At each side of a survey drone's bow, a bracket holds the end of the ballast bar, backs the mount of the bow housing and keeps the echo sounder off the ground. It fills the 12.7 mm between side panel and bar. Taking positions as mm ahead of mid-length and above the side panel's lower edge, one M5 fixes it to the side panel at (190, 70), and two M5 pass through it into the bar at (170, 42.35) and (192, 42.35). The mount's rear face stands at 212.3, from 49 to 133 high; on one of the two, a lead weight hangs on a 4.2 mm tapping screw at (229.5, 4); the sounder's face is at −2. A thruster's opening in the side panel reaches forward to 195 and must stay free from 90 high upward. Set down bow first in a boat, the vehicle puts 80 N upward on each bracket's foot. The yearly need is 40, all for seawater.

The gap fixes the thickness, and 12.7 mm HDPE sheet fills it as bought. It is routed, floats slightly and takes knocks without denting the boat.

The outline follows the three jobs. The foot drops to 16 mm below the side panel's edge, 14 mm lower than the sounder, and runs forward to 238, so it touches first. Above it, the front edge steps back to 212.3 and stands behind the mount up to 133, its full height. That upper limb narrows to 16 mm at its top, which leaves the thruster's opening free.

The three M5 form a triangle. With 80 N at the foot, about 47 mm ahead of their middle, the worst screw takes under 120 N: 120 / (5 x 12.7) = 1.9 MPa on the hole, low for HDPE.

A 3.3 mm hole takes the weight's screw, and there is a 26 mm eye in the foot. Edges are rounded 2 mm.

CAD program (build123d, mm):

```python
"""Bow bracket. x runs astern from mid-length, so places ahead of it are negative; y runs up from the side panel's lower edge."""

import math
from build123d import *

M4_CLEAR = 4.5
M5_CLEAR = 5.5
M4_BORE, M4_BORE_DEPTH = 8, 4.2  # counterbore for a socket head
PILOT = {2.2: 1.7, 2.5: 1.9, 2.9: 2.3, 4.2: 3.3}  # holes for tapping screws
NUT_W, NUT_T, NUT_IN = 10, 4, 7  # square slot nut M5, and its middle from the panel's edge
NUT_GRIP, NUT_RELIEF = 0.1, 3  # it is pressed down to the floor of its pocket, whose round ends lie beyond its seat
NUT_POCKET = (NUT_T - NUT_GRIP, NUT_W + NUT_RELIEF)
EDGE_HOLE_DEPTH = 16
PANEL_T = 12.7
EDGE_R = 2
BOW_H = 91
BOW_Y = -287
BOW_SEAT = 62  # from the bow housing's axis to its mount
PAD_Y = BOW_Y + BOW_SEAT  # front face of the bow housing's mount
PAD_H = 84
BRACKET_BACK = PAD_Y + PANEL_T
BRACKET_CORNERS = [(-238, -16, 7), (-166, -16, 12), (-152, 4, 20), (-166, 66, 40), (-194, 92, 30), (-196, BOW_H + PAD_H / 2, 9),
                   (BRACKET_BACK, BOW_H + PAD_H / 2, 3), (BRACKET_BACK, BOW_H - PAD_H / 2 - 4, 3.2), (-238, 36, 7)]
BRACKET_EYE, BRACKET_EYE_D = (-190, 6), 26
BRACKET_BOLT = (-190, 70)
BAR_H, BAR_NUTS = 36, (-192, -170)  # underside of the ballast bar and its screws
BRACKET_WEIGHT = (-229.5, 4)
DOWN = (0, 0, -1)


def stand(at, up, x=None):
    """The place at a point, with its z along up."""
    return Location(Plane(origin=at, x_dir=x, z_dir=up))


def bend(before, corner, after, radius):
    """Start, middle and end of the arc that rounds a corner."""
    a, b = (before - corner).normalized(), (after - corner).normalized()
    half = math.radians(a.get_angle(b)) / 2
    reach = radius / math.tan(half)
    return corner + a * reach, corner + (a + b).normalized() * (radius / math.sin(half) - radius), corner + b * reach


def outline(corners, plane=Plane.XY):
    """The face inside corners (x, y) or (x, y, radius)."""
    points = [Vector(c[0], c[1]) for c in corners]
    arcs = [bend(points[k - 1], p, points[(k + 1) % len(points)], c[2]) if len(c) > 2 and c[2] else (p, None, p) for k, (p, c) in enumerate(zip(points, corners))]
    edges = []
    for arc, following in zip(arcs, arcs[1:] + arcs[:1]):
        if arc[1] is not None:
            edges.append(Edge.make_three_point_arc(*arc))
        edges.append(Edge.make_line(arc[2], following[0]))
    face = Face(Wire(edges))
    return plane * (face if face.normal_at().Z > 0 else -face)


def panel(face, thickness, holes, nuts=(), slots=(), bores=(), edge_r=EDGE_R):
    """A routed panel, z = 0 in its middle. holes: {diameter: places}; nuts: slot nuts, from above; bores: counterbored M4, from below."""
    with BuildPart() as plate:
        extrude(face, amount=thickness / 2, both=True)
        if edge_r:
            fillet(plate.edges().group_by(Axis.Z)[0] + plate.edges().group_by(Axis.Z)[-1], edge_r)
        with BuildSketch():
            for d, places in holes.items():
                with Locations(*places):
                    Circle(d / 2)
            for slot in slots:
                add(slot)
            for at in nuts:
                with Locations(at):
                    Circle(NUT_RELIEF / 2)  # it drains a nut's pocket, and a pin pushes the nut out
        extrude(amount=thickness, both=True, mode=Mode.SUBTRACT)
        if nuts:
            with BuildSketch(Plane.XY.offset(-NUT_W / 2)):
                with Locations(*nuts):
                    RectangleRounded(*NUT_POCKET, NUT_RELIEF / 2)
            extrude(amount=thickness, mode=Mode.SUBTRACT)
        for x, y in nuts:
            with Locations(stand((x + math.copysign(NUT_IN, x), y, 0), (x, 0, 0))):
                Hole(M5_CLEAR / 2, EDGE_HOLE_DEPTH)
        for x, y in bores:
            with Locations(stand((x, y, -thickness / 2), DOWN)):
                CounterBoreHole(M4_CLEAR / 2, M4_BORE / 2, M4_BORE_DEPTH)
    return plate.part


BAR_SCREWS = [(y, BAR_H + PANEL_T / 2) for y in BAR_NUTS]


def bow_bracket_plan():
    eye = Wire.make_circle(BRACKET_EYE_D / 2, Plane(origin=BRACKET_EYE))
    return dict(face=Face(outline(BRACKET_CORNERS).outer_wire(), [eye]), thickness=PANEL_T,
                holes={M5_CLEAR: BAR_SCREWS + [BRACKET_BOLT], PILOT[4.2]: [BRACKET_WEIGHT]})


result = panel(**bow_bracket_plan())
```
